Inside the oil pocket of a vacuum pump, up to 0.6 L/min of oil has to get from a duct in the rear wall to a brass block on a valve. Design for 3 bar and 80 °C.

The datum is the duct's axis where it leaves the wall's inner face. The duct is a plain 6.1 mm hole, running straight through 14 mm of iron; a separate plate covers its far side, feeds the oil into it through a hole, and must not be touched. The block's socket is 6.05 mm in bore. Its axis meets the duct's axis at a right angle 103 mm in front of the wall, and leans 8° from vertical towards the pump's cylinder. The socket's floor is 71 mm from the duct's axis.

The cylinder's wall passes 8 mm from the duct's axis. A 14 mm strainer lies parallel to the duct, 15 mm above it, for the first 45 mm. Quantity: 400 a year.

Both ends are plain holes whose axes meet at a right angle, so one tube with one bend joins them without fittings. The 8° lean needs no second bend: the whole pipe is turned about its long leg.

Soft copper tube, 6 mm with a 1 mm wall, bends easily and can be soldered into the brass block. The other end slips into the iron wall with 0.1 mm of play for a sealant. At 3 bar the wall carries only 0.3 x 4/(2 x 1) = 0.6 MPa. The 4 mm bore passes 0.6 L/min at 0.8 m/s.

The legs measure 71 and 113 mm to the corner. The long one enters the wall by 10 mm and so ends 4 mm short of the plate behind it. The bend has a radius of 18 mm, three diameters. The pipe clears both the cylinder and the strainer by about 5 mm.

The part in CadQuery (millimetres):

```python
"""Oil pipe. From the brass block down, and along the cylinder into the duct of the rear wall.

The origin is the corner where the axes of both legs meet, 103 mm in front of the wall's inner face.
Y points away from the wall, and Z up the short leg, which leans by 8 degrees once the pipe is fitted.
"""

import cadquery as cq

REAR_Y = -244
END_WALL = 14
FIRST_VALVE = dict(y=9, screws=5, pitch=76)
FEED_SCREW_PITCH = 32
PIPE_D, PIPE_WALL, PIPE_BEND, PIPE_RISE, PIPE_IN = 6, 1, 18, 71, 10

FIRST_SCREW_Y = FIRST_VALVE["y"] - (FIRST_VALVE["screws"] - 1) / 2 * FIRST_VALVE["pitch"]
FEED_Y = FIRST_SCREW_Y + FEED_SCREW_PITCH / 2  # middle of the brass block, which shares the rearmost screw of the valve's seat
PIPE_RUN = FEED_Y - (REAR_Y + END_WALL) + PIPE_IN

path = (
    cq.Workplane("YZ")
    .moveTo(0, PIPE_RISE)
    .lineTo(0, PIPE_BEND)
    .tangentArcPoint((-PIPE_BEND, 0), relative=False)
    .lineTo(-PIPE_RUN, 0)
)

pipe = (
    cq.Workplane("XY", origin=(0, 0, PIPE_RISE))
    .circle(PIPE_D / 2)
    .circle(PIPE_D / 2 - PIPE_WALL)
    .sweep(path)
)

result = pipe
```
